We need 20 a year of the last bevel gear in a robot's wrist. It turns the drive through 90° into the reducer of the tool flange.

Its mate is a straight-toothed mitre: 20 teeth, module 2.5, face width 11, ratio 1 to 1. Count from the point where the two axes cross. The reducer's hollow input shaft begins 37 mm from there. It has a 20 mm bore, 42 long, with a 6 mm keyway. A shim of 20 × 28, nominally 1 mm thick, goes between gear and shaft to set the mesh.

The reducer divides by 34 and gives 600 N m, 1,500 at peak, in both directions, at up to 260° a second. Grease lubrication, no access once built.

The gear also feeds the reducer's losses. At 85 % efficiency the torque is 600/(34 × 0.85) = 21 N m, and 52 at peak. At the teeth's mean radius of 21 mm, the peak makes 2.5 kN, or about 300 MPa at the tooth root. With no access for a change, I want hard flanks on a tough core: 16MnCr5, case-hardened.

Gear and shank are one piece. A separate gear on a 20 mm shaft would need another key inside a small hub. The blank is turned, keyseat and teeth are milled, and after hardening the shank is ground to 20.01 for a light press in the shaft.

The shank runs from 36 to 78 mm from the crossing point, so it fills 41 of the bore's 42 mm, with the 1 mm shim against its shoulder. That shoulder is 27 across, just under the shim's 28. A 36 mm key seat, 3.5 deep, is centred in the shank. Behind the teeth the body steps down from 40 to 27.

The part in FreeCAD (millimetres):

```python
"""J6 hub mitre."""

import math
import FreeCAD as App
import Part
from FreeCAD import Vector

HAND = 215
HAND_WHEEL = (2, 52)
BACKLASH = 0.16
RING_PRESS = 0.01
KEY_W, LONG_KEY_L, KEY_SEAT = 6, 36, 3.5  # DIN 6885 A for shafts of 20
Z = Vector(0, 0, 1)


def polar(r, angle, about=(0, 0)):
    return about[0] + r * math.cos(math.radians(angle)), about[1] + r * math.sin(math.radians(angle))


def pitch_radius(gear):
    return gear[0] * gear[1] / 2


def half_gap(module, r, radius):
    """Half the angle of a 20 degree involute gap at a radius; r is the pitch radius."""
    rolls = [math.acos(min(1, r * math.cos(math.radians(20)) / q)) for q in (radius, r)]
    return math.degrees((math.pi * module / 2 + BACKLASH) / (2 * r) + math.tan(rolls[0]) - rolls[0] - math.tan(rolls[1]) + rolls[1])


def keyseat(d, middle, length):
    x, w, h = d / 2 - KEY_SEAT, KEY_W / 2, (length - KEY_W) / 2
    low, high = middle - h, middle + h
    seat = Part.Wire([
        Part.LineSegment(Vector(x, w, low), Vector(x, w, high)).toShape(),
        Part.Arc(Vector(x, w, high), Vector(x, 0, high + w), Vector(x, -w, high)).toShape(),
        Part.LineSegment(Vector(x, -w, high), Vector(x, -w, low)).toShape(),
        Part.Arc(Vector(x, -w, low), Vector(x, 0, low - w), Vector(x, w, low)).toShape(),
    ])
    return Part.Face(seat).extrude(Vector(KEY_W, 0, 0))


TURN_RV_END = 52
SOCKET_L = 42
STUB_D = 20
IDLER = (2 * pitch_radius(HAND_WHEEL), 0)
TURN_FACE = HAND - 20
MITRE_TEETH, MITRE_ROOT, SMALL_MITRE = 20, 1.4, (2.5, 11)  # the root's depth in modules; module and face width
J6_HUB_AT = TURN_FACE - TURN_RV_END - IDLER[0] - 3


def mitre_gap(module):
    """The cone distance, and foot, pitch point and top of one flank on the back cone, counted from the pitch cone."""
    cone = module * MITRE_TEETH / math.sqrt(2)
    return cone, [polar(q, half_gap(module, cone, q), (-cone, 0)) for q in (cone * math.cos(math.radians(20)), cone, cone + 1.3 * module)]


module, face = SMALL_MITRE
hub, shank, end = 27, STUB_D + RING_PRESS, J6_HUB_AT + SOCKET_L
phase = 0.5  # 0 with a tooth on +x, 0.5 with a gap there
cone, flank = mitre_gap(module)

r = module * MITRE_TEETH / 2
toe, tip, back = 1 - face / cone, module / math.sqrt(2), max(hub / 2, r - 2 * module)
rim, slope = r + 0.3 * module, (r - tip) / (r + tip)
front = (2 * toe * (r + tip), toe * (r - tip))

# (diameter, place along the axis)
outside = [front, (2 * rim, rim * slope), (2 * rim, 2 * r - rim), (2 * back, 2 * r - back), (hub, 2 * r - back),
           (hub, J6_HUB_AT), (shank, J6_HUB_AT), (shank, end - 0.5), (STUB_D - 1, end)]
profile = [Vector(-d / 2, 0, z) for d, z in [*outside, (0, end), (0, front[1])]]
blank = Part.Face(Part.makePolygon(profile + profile[:1])).revolve(Vector(0, 0, 0), Z, 360)


def section(k):
    """The outline of a gap, square to the pitch cone, at k times the cone distance."""
    def at(u, v):
        return Vector((cone + u) * k / math.sqrt(2), v * k, (cone - u) * k / math.sqrt(2))

    foot, pitch, top = [at(u, v) for u, v in flank]
    foot2, pitch2, top2 = [at(u, -v) for u, v in flank]
    return Part.Wire([
        Part.Arc(foot, pitch, top).toShape(),
        Part.LineSegment(top, top2).toShape(),
        Part.Arc(top2, pitch2, foot2).toShape(),
        Part.Arc(foot2, at(-MITRE_ROOT * module, 0), foot).toShape(),
    ])


gap = Part.makeLoft([section(k) for k in (0.5, 1.1)], True, True)
gaps = [gap.rotated(Vector(0, 0, 0), Z, (k + 0.5 + phase) * 360 / MITRE_TEETH) for k in range(MITRE_TEETH)]

result = blank.cut(gaps).cut(keyseat(STUB_D, J6_HUB_AT + SOCKET_L / 2, LONG_KEY_L))
Part.show(result)
```
